The fixed top skin of a delivery robot frames its cargo lid and sheds rain. Datum: x from the centreline, y rearward from the middle, z from the ground.

- Lid: 326 mm wide, from y = -232 to 262, corners 45 mm. Its skin must continue this one's surface, with an even seam.
- Below lies a black rim, 492 × 710 mm with 91 mm corners, top at z = 647.8. Water should drip outside it.
- It is carried by two spacers on the rim at x = ±200, each 18 × 300 mm; their tops are shaped to suit.
- A lidar column, 96 mm across, passes through at y = -297.
- The hinge below reaches z = 672 at y = 314.
- A satellite receiver, 18 mm high, stands under the skin at (-105, -268) and needs a clear signal.
- Highest point: z = 720.
- Loads: a leaning hand, wind. Sun and rain.
- 50 a year.

The receiver rules out metal, and fifty large skins a year rule out an injection mould. So this is a 3 mm PC-ABS sheet, vacuum formed in a hollow tool, routed and painted. A hollow tool shapes the outer face, and the lid's skin can come from the same tool, so both surfaces match.

The form is a shallow dome that rises from z = 648 to about 701 at the lid's opening. It sheds water, stiffens the sheet and leaves the tool freely. At y = 314 its underside lies at about z = 680, clear of the hinge.

At the eaves it measures about 508 × 728 mm, some 8 mm beyond the rim at the middle of the flanks and 9 mm at the middle of front and rear. Its sides are crowned and the rim's are straight, so toward the corners the overhang shrinks to about 6 mm on the flanks and 5 mm at front and rear. Eaves of 500 × 719 mm would pass the rim by 4 mm at the middle, but by only 1.8 mm and 0.6 mm near the corners, where drops would touch the rim and run down it.

A foam strip on the rim closes the gap under the eaves. Over the rim's edge the wider skin's underside lies up to 5 mm higher than the narrower one's would, so the strip's designer is asked for a height of 13 mm instead of 8.

The lid's opening is routed 3 mm larger than the lid on every side. The hole for the lidar column is 97.5 mm, which leaves a strip about 13 mm wide to the lid's opening. The skin has no screw holes: it is bonded to the spacers.

The part in FreeCAD (millimetres):

```python
"""Top surround."""

import FreeCAD as App
import Part
from FreeCAD import Vector
from math import atan2, cos, radians, sin, tan

WIDTH, CORNER = 516, 94
FLANK_CROWN, END_CROWN = 1, 3  # degrees
EAVES, SKIN_T = 648, 3
# z, half width, half length; the lowest rows carry the crowned eaves at least 4 beyond the straight rim
DOME_ROWS = [(642, 255.5, 365.5), (653, 251.5, 360.5), (665, 241.5, 347.5), (677, 226, 328), (688, 204, 301), (697, 174, 265), (703, 135, 217), (706.6, 86, 156), (708, 30, 85)]
LID_W, LID_FRONT, LID_REAR, LID_R, SEAM = 326, -232, 262, 45, 3
SEAT_D, SEAT_Y = 96, -297


def polar(r, angle, centre=(0, 0)):
    return centre[0] + r * cos(radians(angle)), centre[1] + r * sin(radians(angle))


def plan(z, half_w, half_l, r):
    """The body's outline at height z: crowned flanks and ends, tangent to round corners."""
    a, b = tan(radians(FLANK_CROWN / 2)), tan(radians(END_CROWN / 2))
    cx = (half_w - r - a * (half_l - r)) / (1 - a * b)
    corner = [polar(r, turn, (cx, half_l - r - b * cx)) for turn in (FLANK_CROWN, 45, 90 - END_CROWN)]
    half = [*corner, (0, half_l), *[(-x, y) for x, y in corner[::-1]], (-half_w, 0)]
    ring = [Vector(s * x, s * y, z) for s in (1, -1) for x, y in half]
    return Part.Wire([Part.Arc(ring[k], ring[k + 1], ring[(k + 2) % 16]).toShape() for k in range(0, 16, 2)])


def sections(rows, depth, count):
    """Evenly spaced (z, half width, half length, corner) of the surface that lies depth under the one through the rows."""
    profile, out = Part.BSplineCurve(), []
    profile.interpolate([Vector(*row) for row in rows])
    length = profile.length()
    for k in range(count + 1):
        u = profile.parameterAtDistance(length * k / count, profile.FirstParameter)
        point, way = profile.getD1(u)
        z, w, l = point.x, point.y, point.z
        lean = atan2(-way.y, way.x)
        out.append((z - depth * sin(lean), *(v - depth * cos(lean) for v in (w, l, CORNER * 2 * w / WIDTH))))
    return out


def dome(depth=0):
    # solid, not ruled, not closed, degree up to 8
    return Part.makeLoft([plan(*row) for row in sections(DOME_ROWS, depth, 20)], True, False, False, 8)


def dome_skin():
    above_eaves = Part.makeBox(600, 800, 100, Vector(-300, -400, EAVES))
    return dome().cut(dome(SKIN_T)).common(above_eaves)


def make_top_surround():
    lid = Part.makeBox(LID_W + 2 * SEAM, LID_REAR - LID_FRONT + 2 * SEAM, 800, Vector(-LID_W / 2 - SEAM, LID_FRONT - SEAM, 0))
    upright = [e for e in lid.Edges if e.BoundBox.ZLength > 400]
    lid = lid.makeFillet(LID_R + SEAM, upright)
    seat = Part.makeCylinder((SEAT_D + 1.5) / 2, 800, Vector(0, SEAT_Y, 0))
    return dome_skin().cut(lid).cut(seat)


result = make_top_surround()
Part.show(result)
```
